- Closes the back of a small teaching robot and carries its main switch. Children back it into walls, which must not work the switch.
- Datum: middle of the lower edge, x to the side, z up. The box is 77 wide and 77 high.
- Side walls 3 mm thick, with notches 15.6 long centred on z = 23.1 and 53.9. At the same heights, M3 screws run into nuts in the walls at x = ±37; their heads are 2.4 high.
- Floor and lid 3 mm thick, with notches 15.6 long at x = ±15.4.
- Slide switch, mounted from inside at (0, 15.5): tapped M3 ears 28.6 apart, knob 5.5 × 7 and 4.5 high from the ears, travel 5.5 sideways.
- An inner shelf ends in two tabs, 12 wide and 3 thick, at x = ±14, undersides at z = 28; this panel holds them up.
- Yearly need: 500.

The knob is 4.5 mm high, and the thickness of the panel decides how far it stands out. With 3 mm plywood that is 1.5 mm, enough for a finger. The wall screws' heads stand 2.4, so a flat wall touches them first and never the knob.

The switch slot is 13 × 8.5 mm: knob plus travel is 11, which leaves 1 mm at each end and 0.75 above and below. Two 3.2 mm holes take the switch's screws.

The outline is laser-cut with two tongues on every edge, 15.2 wide in notches of 15.6. Each side tongue has an open notch for its screw, because a full hole 1.5 mm from the edge would break out.

The shelf's tabs pass through slots of 12.2 × 3.3, so the shelf is carried without a bracket, and a sheet on the thick side still enters.

The part in OpenSCAD (millimetres):

```openscad
/*
Rear panel, drawn about its middle, 38.5 above the brief's datum; y is up, and the outside is at z = 3.

HEIGHT, MID_Z, DECK_Z (the shelf's underside) and SWITCH_Z count from the ground, 23 below the panel's lower edge.
*/

$fn = 96;

HEIGHT = 100;
SHEET = 3;
BOX_W = 77;  // the panel is square
END_FINGERS = 5;
FINGER_PLAY = 0.2;
END_FINGER = BOX_W / END_FINGERS;
MID_Z = HEIGHT - BOX_W / 2;
M3_HOLE = 3.2;
DECK_Z = 51;
TAB = 12;
TAB_SLOT = [TAB + FINGER_PLAY, SHEET + 0.3];  // for the thickest sheet
TAB_PITCH = 28;  // of the shelf's two tabs
SWITCH_Z = 38.5;
SWITCH_HOLE_PITCH = 28.6;
SWITCH_KNOB = [5.5, 7, 4.5];  // it stands 1.5 proud, and the box's screw heads 2.4
SWITCH_TRAVEL = 5.5;
SWITCH_SLOT = [SWITCH_KNOB[0] + SWITCH_TRAVEL + 2, SWITCH_KNOB[1] + 1.5];

// Places of a centred row.
function row(count, pitch) = [for (k = [0 : count - 1]) (k - (count - 1) / 2) * pitch];

module rounded_rectangle(size, r) {
    offset(r = r)
        square([size[0] - 2 * r, size[1] - 2 * r], center = true);
}

module slot(pitch, width) {
    hull()
        for (x = row(2, pitch))
            translate([x, 0])
                circle(d = width);
}

// Two fingers on each edge, and a screw notch in each side finger.
module end_outline() {
    difference() {
        square(BOX_W, center = true);
        for (x = row(3, 2 * END_FINGER), y = row(2, BOX_W))
            translate([x, y])
                square([END_FINGER + FINGER_PLAY, 2 * SHEET], center = true);
        for (x = row(2, BOX_W), y = row(3, 2 * END_FINGER))
            translate([x, y])
                square([2 * SHEET, END_FINGER + FINGER_PLAY], center = true);
        for (x = row(2, BOX_W), y = row(2, 2 * END_FINGER))
            translate([x, y])
                slot(SHEET, M3_HOLE);
    }
}

module panel() {
    linear_extrude(height = SHEET)
        difference() {
            end_outline();
            translate([0, SWITCH_Z - MID_Z]) {
                rounded_rectangle(SWITCH_SLOT, 1);
                for (x = row(2, SWITCH_HOLE_PITCH))
                    translate([x, 0])
                        circle(d = M3_HOLE);
            }
            for (x = row(2, TAB_PITCH))
                translate([x - TAB_SLOT[0] / 2, DECK_Z - MID_Z])
                    square(TAB_SLOT);
        }
}

panel();
```
